A beam above a table top runs on rail blocks hidden below it; design the link at its front end. Zero is the centre of the block's top, y toward the table's edge, z up. The block is 61.4 mm long in x, with M4 threads on a 26 mm square. The link passes a slot from y = 47.5 to 55. The beam ends at y = 49: a core 60 mm wide has three M4 threads 20 mm apart at z = 39.75, and its covers, 136 mm wide from z = 34 to 92, need closing, with M4 nuts at x = ±55, z = 50 and 76. Rubber bumpers, 15 mm across and centred at z = 4, must strike the link, never the block. It carries 280 N down, and 180 N sideways at z = 250. One per table, 100 tables a year.

One bent plate can be foot, neck and end cap together. It is 5 mm aluminium 5052-H32, which bends at 7.5 mm inside radius and leaves 1 to 1.5 mm on either side in the slot.

The downward load bends the foot at its outer screws with 280 N × 38.5 mm = 10.8 N m. Across 72 mm, less two screw holes, that is about 41 MPa. The sideways load acts in the neck's plane, where 64 mm of width keeps it near 13 MPa. It also twists the foot, where this narrows to 64 mm, with 180 N × 0.25 m = 45 N m, about 90 MPa of shear, where the alloy yields near 110 MPa.

A foot as wide as the neck, 64 mm, is longer than the block and meets the bumpers first. But it stands out only 1.3 mm, and the bumpers reach 3.5 mm below it: squeezed further, their rubber can press on the block's end caps. So the foot is 72 mm in x from y = -22 to 22, with 3 mm radii where it narrows to the neck's width. It stands out 5.3 mm, enough for bumpers 8 mm high squeezed to half, and costs 4 mm of travel at each end. Two things are asked of the neighbours' designers. The rear link needs the same foot, so that both ends of the beam stop together. The home switch at the end of the rear rail must be screwed out 4 mm further: otherwise the block stops 11.3 mm from it, and it sees only 10 mm. Above the slot the plate widens to 136 × 58 mm and closes the covers. Screws there are countersunk, to leave the end smooth. The blank is cut by laser, bent, and then drilled in a jig, so that the bend's error doesn't move the holes.

The part in CadQuery (millimetres):

```python
"""Front bracket. The centre of the block's top, zero in the brief, lies here at y = 205, z = -30; the axes point the same way."""

import cadquery as cq

CLEAR = {3: 3.4, 4: 4.5, 5: 5.5, 6: 6.6, 8: 9, 10: 11}
BED_TOP = -58
RAIL_V = 205
BEAM_W, BEAM_TOP, BEAM_UNDER, BEAM_L = 136, 62, 4, 508
BRACKET_T, BRACKET_R, BRACKET_NECK, BRACKET_TOE = 5, 7.5, 64, 22
BRACKET_FOOT, BRACKET_FOOT_R = 72, 3  # the foot meets the buffers, and keeps them off its rail block when they are squeezed to half
CORE_T = 11.5
CORE_TOP = BEAM_UNDER + CORE_T
NOSE_SCREWS = [(u, CORE_TOP - CORE_T / 2) for u in (-20, 0, 20)]
NOSE_SINK_D = 9
BEAM_COVER_T = 2
TAB_SCREW_U = 55
TAB_SCREW_W = (20, 46)
RAIL_H = 28
RAIL_BLOCK_HOLES = 26

under, outside, corner = BED_TOP + RAIL_H, BEAM_L / 2 + BRACKET_T, BRACKET_R + BRACKET_T

# the bent sheet: along the rail block, then up to the beam
neck = (
    cq.Workplane("YZ")
    .moveTo(RAIL_V - BRACKET_TOE, under)
    .lineTo(outside - corner, under)
    .tangentArcPoint((outside, under + corner), relative=False)
    .lineTo(outside, BEAM_UNDER)
    .lineTo(outside - BRACKET_T, BEAM_UNDER)
    .lineTo(outside - BRACKET_T, under + corner)
    .tangentArcPoint((outside - corner, under + BRACKET_T), relative=False)
    .lineTo(RAIL_V - BRACKET_TOE, under + BRACKET_T)
    .close()
    .extrude(BRACKET_NECK / 2, both=True)
)
foot = (
    cq.Workplane("XY", origin=(0, RAIL_V, under))
    .rect(BRACKET_FOOT, 2 * BRACKET_TOE)
    .extrude(BRACKET_T)
)
plate = (
    cq.Workplane("XZ", origin=(0, outside, (BEAM_TOP + BEAM_UNDER) / 2))
    .rect(BEAM_W, BEAM_TOP - BEAM_UNDER)
    .extrude(BRACKET_T)
    .edges("|Y")
    .fillet(2 * BEAM_COVER_T)
)

# the two inner corners, where the foot narrows to the neck's width
bracket = (
    neck.union(foot)
    .edges("|Z")
    .filter(
        lambda edge: abs(edge.Center().y - RAIL_V - BRACKET_TOE) < 0.1
        and abs(edge.Center().x) < BRACKET_FOOT / 2 - 1
    )
    .fillet(BRACKET_FOOT_R)
    .union(plate)
)

# screws into the beam, sunk from the front; on this plane x is up
screws = NOSE_SCREWS + [(s * TAB_SCREW_U, w) for s in (-1, 1) for w in TAB_SCREW_W]
bracket = (
    bracket.copyWorkplane(cq.Workplane("ZX", origin=(0, outside, 0)))
    .pushPoints([(w, u) for u, w in screws])
    .cskHole(CLEAR[4], NOSE_SINK_D, 90)
)

# screws into the rail block
bracket = (
    bracket.copyWorkplane(cq.Workplane("XY", origin=(0, RAIL_V, under + BRACKET_T)))
    .rarray(RAIL_BLOCK_HOLES, RAIL_BLOCK_HOLES, 2, 2)
    .hole(CLEAR[4])
)

result = bracket
```
